The belts and motors of a robot's wrist lie in an open-sided beam, and a removable cover must keep weld spatter, fume and knocks away from them; 500 are needed a year. From the wrist's tilt axis, the beam's flat face runs 527 mm back and ends in front in a half circle of 58 radius, 116 mm wide throughout, with M4 threads at x = -502, -408, -278, -144 and -85, y = ±50, and at x = 35.4, y = ±35.4. A flat rubber gasket, 13.5 mm wide and squeezed to 0.8 thick, lies on this face, and within 30 mm of the centre line pulleys and belts stand up to 30.5 mm above it.

A long shallow shell that meets spatter and knocks suits cast aluminium. I sand-cast it in A356 and machine only the joint face and the screw holes.

The roof is 4.5 mm thick, and its inside lies 34.5 mm above the beam's face, which leaves 4 mm over the pulleys. The outer edges are rounded to about 18 mm, so the cover slides off an obstacle.

Twelve screws press the gasket evenly. Full-height screws would be long, so their heads sit 16 mm above the beam, at the bottom of 8 mm counterbores. Each counterbore runs down a 13 mm boss that reaches up to the roof. Its wall stays closed, and nothing that falls in can get to the belts. Two low raised panels and a small disc on the outside have no task in the joint.

The part in CadQuery (millimetres):

```python
"""Side cover. The origin lies under the centre line of the beam's face, 678 behind the wrist's tilt axis; x runs forward, z across the beam, and y out of the beam's face, which lies at y = 120."""

import math
import cadquery as cq

UPPER_ARM_LENGTH = 678  # from the origin to the wrist's tilt axis
STOCK = 3  # on cast faces that are machined
DRAFT = math.tan(math.radians(1.5))
CLEAR = {3: 3.4, 4: 4.5, 5: 5.5, 6: 6.6, 8: 9, 10: 11}


def polar(radius, angle, about=(0, 0)):
    return about[0] + radius * math.cos(math.radians(angle)), about[1] + radius * math.sin(math.radians(angle))


def grid(us, vs):
    return [(u, v) for u in us for v in vs]


def bearing_of(a, b):
    return math.degrees(math.atan2(b[1] - a[1], b[0] - a[0]))


def oblong(u0, u1, v0, v1, r):
    return [(u0 + r, v0 + r, r), (u1 - r, v0 + r, r), (u1 - r, v1 - r, r), (u0 + r, v1 - r, r)]


def outline(y, circles, grow=0):
    """The line that a belt takes round circles (x, z, radius), counterclockwise, at height y."""
    plan = cq.Workplane("XZ", origin=(0, y, 0))
    if len(circles) == 1:
        u, v, r = circles[0]
        return plan.moveTo(u, v).circle(r + grow)
    normals = [bearing_of(a, b) - math.degrees(math.acos((a[2] - b[2]) / math.dist(a[:2], b[:2]))) for a, b in zip(circles, circles[1:] + circles[:1])]
    arcs = []
    for (u, v, r), start, end in zip(circles, normals[-1:] + normals[:-1], normals):
        sweep = (end - start) % 360
        radius = max(r + grow, 1)
        centre = polar((r + grow - radius) / math.cos(math.radians(sweep / 2)), start + sweep / 2, (u, v))
        arcs.append([polar(radius, start + sweep * share, centre) for share in (0, 0.5, 1)])
    plan = plan.moveTo(*arcs[0][0])
    for arc, after in zip(arcs, arcs[1:] + arcs[:1]):
        plan = plan.threePointArc(arc[1], arc[2]).lineTo(*after[0])
    return plan.close()


def edge_round(top, radius, grow=0):
    """Levels for pad() that round its rim off toward the face at top."""
    return [(top - radius * (1 - math.sin(a)), grow - radius * (1 - math.cos(a))) for a in (math.radians(d) for d in (0, 22.5, 45, 67.5, 90))]


def pad(circles, *levels):
    """An outline raised along y through levels (y, how far the outline has grown there)."""
    return cq.Workplane(obj=cq.Solid.makeLoft([outline(y, circles, grow).val() for y, grow in levels], True))


def boss(spots, d, root, top):
    """Round bosses, d across at the top, drafted toward the root."""
    high = abs(top - root)
    cones = [cq.Solid.makeCone(d / 2 + DRAFT * high, d / 2, high, cq.Vector(u, root, v), cq.Vector(0, top - root, 0)) for u, v in spots]
    return cq.Workplane().newObject(cones)


BEAM_X = (151, 550)
BEAM_HALF = 58
BEAM_PARTING = 120
SIDE_PLAN = [(UPPER_ARM_LENGTH, 0, BEAM_HALF), (BEAM_X[0] + 9, BEAM_HALF - 9, 9), (BEAM_X[0] + 9, 9 - BEAM_HALF, 9)]
SIDE_TOP, SIDE_WALL, SIDE_GRIP, SIDE_DISC_X = 159, 4.5, 16, 590
SIDE_FACE = BEAM_PARTING + 0.8
BEAM_SCREWS, WRIST_COVER_SCREWS = grid((176, 270, 400, 534), (-50, 50)), grid((-85,), (-50, 50)) + [polar(50, 45), polar(50, -45)]
SIDE_SCREWS = BEAM_SCREWS + [(UPPER_ARM_LENGTH + u, v) for u, v in WRIST_COVER_SCREWS]

hollow = pad(SIDE_PLAN, (BEAM_PARTING - STOCK, -SIDE_WALL - 1), *edge_round(SIDE_TOP - SIDE_WALL, 13, -SIDE_WALL - 1.7))
hollow = hollow.cut(boss(SIDE_SCREWS, 13, SIDE_TOP, BEAM_PARTING - STOCK))  # up to the roof, so that the counterbores stay shut

cover = (
    pad(SIDE_PLAN, (BEAM_PARTING - STOCK, 0), *edge_round(SIDE_TOP, 18, -0.6))
    .cut(hollow)
    .union(pad([(SIDE_DISC_X, 0, 38)], (SIDE_TOP - 2, 0), (SIDE_TOP + 2, -1), (SIDE_TOP + 3, -4)))
    .union(boss([(SIDE_DISC_X, 0)], 34, SIDE_TOP, SIDE_TOP + 5))
    .union(pad(oblong(BEAM_X[0] + 20, 285, -38, 38, 8), (SIDE_TOP - 2, 0), (SIDE_TOP + 2, -1), (SIDE_TOP + 3, -4)))
)

# machined face and counterbored screw holes
result = (
    cover
    .cut(outline(SIDE_FACE, SIDE_PLAN, 14).extrude(SIDE_FACE - BEAM_PARTING + STOCK))
    .copyWorkplane(cq.Workplane("ZX", origin=(0, SIDE_TOP, 0)))
    .pushPoints([(v, u) for u, v in SIDE_SCREWS])
    .cboreHole(CLEAR[4], 8, SIDE_TOP - BEAM_PARTING - SIDE_GRIP)
)
```
